- Links two drives in a robot's shoulder: one swings the arm sideways, the next turns it about its own length.
- Datum: where those two axes cross; y to the rear, z up along the hanging arm.
- First drive: its hub faces rearward at y 38, with a 22 mm spigot, a 3 mm dowel and six M4 threads on a 33 mm circle. Two of the threads are at z 0; the dowel is midway between two threads, at x 14.3, z 8.3. In front of that face its mount, 81 mm across, turns past the yoke.
- Second drive: hangs below, with its top at z -49, 75 mm across. It has eight M3 threads on a 66 mm circle, 20° and 40° to each side of the x axis. Plugs come up within 27 mm of its centre.
- A 4.5 mm cable leaves the first hub's centre at the rear and goes down to those plugs.
- Cover screws, M3: x ±9 at the front, z -45.5; x ±12 at the rear, z -34.
- Worst moment 51 N m, in any direction. 100 a year.

The arm hangs on this corner, so it is milled in one piece from 7075, with an upright behind the first drive and a plate below it.

The plate is 7 mm thick. Its top at z -42 passes 1.5 mm under the turning mount. A 54 mm opening leaves the plugs free. The eight M3 heads are sunk 3.5 mm, though the mount doesn't ask for it: they sit 25 mm or more to the side, where its round edge is higher, and standing on the plate they would still clear it by 4.5 mm. It is the cover's M3 threads in the front edge that need the 7 mm, which leaves them 2 mm of metal above and below.

The upright is 9 mm thick and 46 mm wide: 5 mm under the M4 heads and 4 mm to sink them. A groove 7 mm wide and 6 deep leads the cable down its back, where it can't be pinched.

The weakest section is the plate just ahead of the upright. The cable's slot leaves 39 mm of width there, so 51 N m across it gives 51,000 / (39 × 7² / 6) = 160 MPa, against a yield near 500. Both thicknesses therefore come from the screws, not from the load.

The part in build123d (millimetres):

```python
"""Shoulder yoke."""

import math
from dataclasses import dataclass
from build123d import *

X, Y, Z = Vector(1, 0, 0), Vector(0, 1, 0), Vector(0, 0, 1)
ON_BASE = (Align.CENTER, Align.CENTER, Align.MIN)
LEAD_IN = 0.5
CLEAR = {2: 2.4, 2.5: 2.9, 3: 3.4, 4: 4.5, 5: 5.5}
COUNTERBORE = {2: 4.4, 2.5: 5.1, 3: 6.1, 4: 7.6, 5: 9.2}
DOWEL = 3
DOWEL_PLAY = 0.05
LEAD = 2.4
MOTOR_LEAD = 4.6  # three phases of 1 mm2, and four thin cores for brake and thermistor


@dataclass(eq=False)
class Rotary:
    """A rotary drive. z runs from the output face back to the end cap."""
    name: str
    body: float
    plate: float  # the bracket that it is screwed to
    pilot: float
    case_circle: float
    case_count: int
    screw: float  # case and tie screws
    hub: float
    spigot: float
    hub_circle: float
    hub_count: int
    hub_screw: float
    roller: tuple  # crossed roller bearing: bore, outside, width
    gear: int  # frame size of the strain wave set
    ratio: int
    spline: tuple  # circular spline: outside, width
    cup: float  # depth of the flexspline below it
    boss: tuple  # the flexspline's boss: bore, bolt circle, outside, screw
    tie_circle: float
    tie_count: int
    tie_length: float
    motor: tuple  # outside, stack, stator bore, rotor bore, end winding
    ball: tuple  # rotor bearing: bore, outside, width
    tube: float
    board: float
    ring: float  # the encoders' magnet rings
    lead: tuple  # the motor's lead, and the hole for its grommet
    inner: str  # the family of its bearings, brake and encoders
    rated: float
    peak: float
    speed: float
    like: "Rotary" = None  # a shorter drive whose gear end, bell and cap it shares

    def __post_init__(self):
        self.mesh = self.gear * 2.54
        self.can = self.tie_circle + 9
        self.board_circle, self.seat_bore = self.board - 6, self.board - 11
        self.socket_at = self.ring / 2 + 3.75
        self.lead_at = (self.board - self.lead[1]) / 2 - 1
        self.collar, self.disc = self.ball[0] + 2, 2 * self.ball[0]  # the rotor shaft under the brake, and the brake's disc
        self.cup_count, self.cup_screw = {25: (10, 14), 20: (10, 12), 14: (8, 12)}[self.gear]  # the flexspline's screws, and their length
        self.z_mount = 1 + self.plate
        self.z_case = self.z_mount + 2
        self.z_roller = self.z_case + 1
        self.z_disc = self.z_roller + self.roller[2]
        self.z_hub = self.z_disc - CLAMP_SPIGOT
        self.z_cup = self.z_disc + 2
        self.z_spline = self.z_cup + self.cup
        self.z_wall = self.z_spline + self.spline[1]
        self.z_ball = self.z_wall + 1.5
        self.z_stack = self.z_wall + 3.5 + self.motor[4]
        self.z_brake = self.z_stack + self.motor[1] + self.motor[4] + 1
        self.z_bell = self.z_brake + BRAKE_BODY
        self.z_board = self.z_bell + 5
        self.z_ring = self.z_board + BOARD + READER
        self.z_tie = self.z_cup + 3 + self.tie_length
        self.length = self.z_bell + 13.5


BRAKE_BODY = 7
BOARD = 1.6
CLAMP_SPIGOT = 2.5
READER = 1.3
HIP = Rotary("Hip", body=92, plate=8, pilot=68, case_circle=86, case_count=12, screw=3, hub=56, spigot=24, hub_circle=42, hub_count=6, hub_screw=5,
             roller=(50, 80, 13), gear=25, ratio=100, spline=(85, 7), cup=10, boss=(20, 30, 40, 4), tie_circle=76, tie_count=12, tie_length=55,
             motor=(70, 10, 51, 40, 4.5), ball=(20, 27, 4), tube=16, board=57, ring=34.5, lead=(MOTOR_LEAD, 6), inner="Joint", rated=47, peak=110, speed=330)
SHOULDER = Rotary("Shoulder", body=80, plate=6, pilot=58, case_circle=72, case_count=6, screw=3, hub=46, spigot=22, hub_circle=33, hub_count=6, hub_screw=4,
                  roller=(40, 65, 10), gear=20, ratio=80, spline=(72, 6), cup=8, boss=(19, 26, 33, 3), tie_circle=66, tie_count=6, tie_length=50,
                  motor=(60, 10, 43, 33, 4.5), ball=(20, 27, 4), tube=16, board=57, ring=34.5, lead=(MOTOR_LEAD, 6), inner="Joint", rated=24, peak=51, speed=480)
FOREARM = Rotary("Forearm", body=55, plate=4, pilot=40, case_circle=48, case_count=4, screw=2.5, hub=29, spigot=11, hub_circle=19, hub_count=4, hub_screw=3,
                 roller=(25, 41, 8), gear=14, ratio=50, spline=(50, 4.5), cup=7, boss=(11, 17, 23, 2.5), tie_circle=44, tie_count=4, tie_length=45,
                 motor=(38, 8, 25, 17, 3.5), ball=(12, 18, 4), tube=8, board=37, ring=21, lead=(LEAD, 3.2), inner="Forearm", rated=3.7, peak=12, speed=720)
GRIP = {HIP: 8, SHOULDER: 5, FOREARM: 5}  # of the screws in each drive's hub
ROLL_FACE = 38
YOKE_Z = -49
YOKE = 7


def polar(radius, degrees):
    return radius * math.cos(math.radians(degrees)), radius * math.sin(math.radians(degrees))


def bolt_circle(d, count, z=0, start=0):
    return [(*polar(d / 2, start + 360 * k / count), z) for k in range(count)]


def symmetric(half):
    """A whole outline from its half at +x."""
    return [*half, *[(-p[0], *p[1:]) for p in reversed(half) if p[0]]]


def spot(frame, point):
    return (frame * Pos(*point)).position


def heading(frame, way):
    return spot(frame, way) - frame.position


def facing(point, way, across=None):
    """A place at the point, with its z along the way."""
    return Plane(origin=point, x_dir=across, z_dir=way).location


def outline(plane, corners):
    """A polygon; a third number rounds that corner."""
    with BuildSketch(plane) as sketch:
        with BuildLine():
            Polyline(*[c[:2] for c in corners], close=True)
        make_face()
        for u, v, radius in (c for c in corners if len(c) > 2):
            fillet(sketch.vertices().sort_by_distance((u, v, 0))[0], radius)
    face = sketch.sketch.face()
    return face if face.normal_at().dot(plane.z_dir) > 0 else -face


def lobes(plane, circles):
    """The outline that runs anticlockwise round circles (u, v, radius); a negative radius is a hollow, 0 a corner."""
    ways = [math.atan2(b[1] - a[1], b[0] - a[0]) - math.asin((b[2] - a[2]) / math.dist(a[:2], b[:2])) for a, b in zip(circles, circles[1:] + circles[:1])]
    touch = lambda c, way: (c[0] + c[2] * math.sin(way), c[1] - c[2] * math.cos(way))
    with BuildSketch(plane) as sketch:
        with BuildLine():
            for k, circle in enumerate(circles):
                if circle[2]:
                    TangentArc(touch(circle, ways[k - 1]), touch(circle, ways[k]), tangent=(math.cos(ways[k - 1]), math.sin(ways[k - 1])))
                Line(touch(circle, ways[k]), touch(circles[(k + 1) % len(circles)], ways[k]))
        make_face()
    return sketch.sketch


def posts(points, way, d, height, mode=Mode.ADD):
    with Locations(*[facing(p, way) for p in points]):
        Cylinder(d / 2, height, align=ON_BASE, mode=mode)


def holes(points, way, d, depth):
    posts(points, way, d, depth, Mode.SUBTRACT)


def lead_ins(points, way, d):
    with Locations(*[facing(p, way) for p in points]):
        Cone(d / 2 + LEAD_IN, d / 2 - LEAD_IN, 2 * LEAD_IN, align=ON_BASE, mode=Mode.SUBTRACT)


def screw_holes(seats, way, size, grip, sunk=0):
    """Clearance holes from where the heads bear, with counterbores above them."""
    holes(seats, way, CLEAR[size], grip)
    if sunk:
        holes(seats, -way, COUNTERBORE[size], sunk)


def block(x0, x1, y0, y1, z0, z1, mode=Mode.ADD):
    with Locations(((x0 + x1) / 2, (y0 + y1) / 2, (z0 + z1) / 2)):
        Box(abs(x1 - x0), abs(y1 - y0), abs(z1 - z0), mode=mode)


def tapped(fixings, depth=8):
    for seat, way in fixings:
        holes([seat], -way, 3, depth)


def hub_holes(d, z):
    return bolt_circle(d.hub_circle, d.hub_count, z)


def hub_dowel(d, z):
    return bolt_circle(d.hub_circle, 1, z, 180 / d.hub_count)


def cap_holes(d, z):
    return [p for start in ((0, 90) if d is FOREARM else (-40, -20, 20, 40)) for p in bolt_circle(d.tie_circle, 2, z, start)]


def hub_seat(d, place, grip, sunk=0):
    """In a link: pilot bore, dowel hole and bolt circle for the hub of the drive at that place."""
    way = heading(place, Z)
    holes([place.position], -way, d.spigot, grip + sunk)
    lead_ins([place.position], -way, d.spigot)
    holes([spot(place, p) for p in hub_dowel(d, 0)], -way, DOWEL + DOWEL_PLAY, grip + sunk)
    screw_holes([spot(place, p) for p in hub_holes(d, -grip)], way, d.hub_screw, grip, sunk)


YOKE_BACK, YOKE_FRONT = ROLL_FACE + 9, -SHOULDER.can / 2
CAP_FIXINGS = {-1: [((side * 9, YOKE_FRONT, YOKE_Z + YOKE / 2), -Y) for side in (1, -1)], 1: [((side * 12, YOKE_BACK, -34), Y) for side in (1, -1)]}

half = SHOULDER.can / 2
with BuildPart() as yoke:
    extrude(lobes(Plane.XZ.offset(-ROLL_FACE), [(0, 0, 23), (-23, YOKE_Z, 0), (23, YOKE_Z, 0)]), YOKE_BACK - ROLL_FACE, dir=Y)
    extrude(outline(Plane.XY.offset(YOKE_Z), symmetric([(16, -half, 3), (half, -16, 20), (half, 16, 20), (23, ROLL_FACE - 3.5, 9), (23, YOKE_BACK)])), YOKE)
    hub_seat(SHOULDER, facing((0, ROLL_FACE, 0), -Y, X), GRIP[SHOULDER], 4)
    holes([(0, 0, YOKE_Z)], Z, 54, YOKE)
    screw_holes(cap_holes(SHOULDER, YOKE_Z + 3.5), -Z, 3, 4, 3.5)
    block(-3.5, 3.5, ROLL_FACE + 3, YOKE_BACK, YOKE_Z, 0, Mode.SUBTRACT)  # way for the cable
    block(-3.5, 3.5, 0, YOKE_BACK, YOKE_Z, YOKE_Z + 12, Mode.SUBTRACT)
    tapped(CAP_FIXINGS[-1])
    tapped(CAP_FIXINGS[1], 9)

result = yoke.part
```
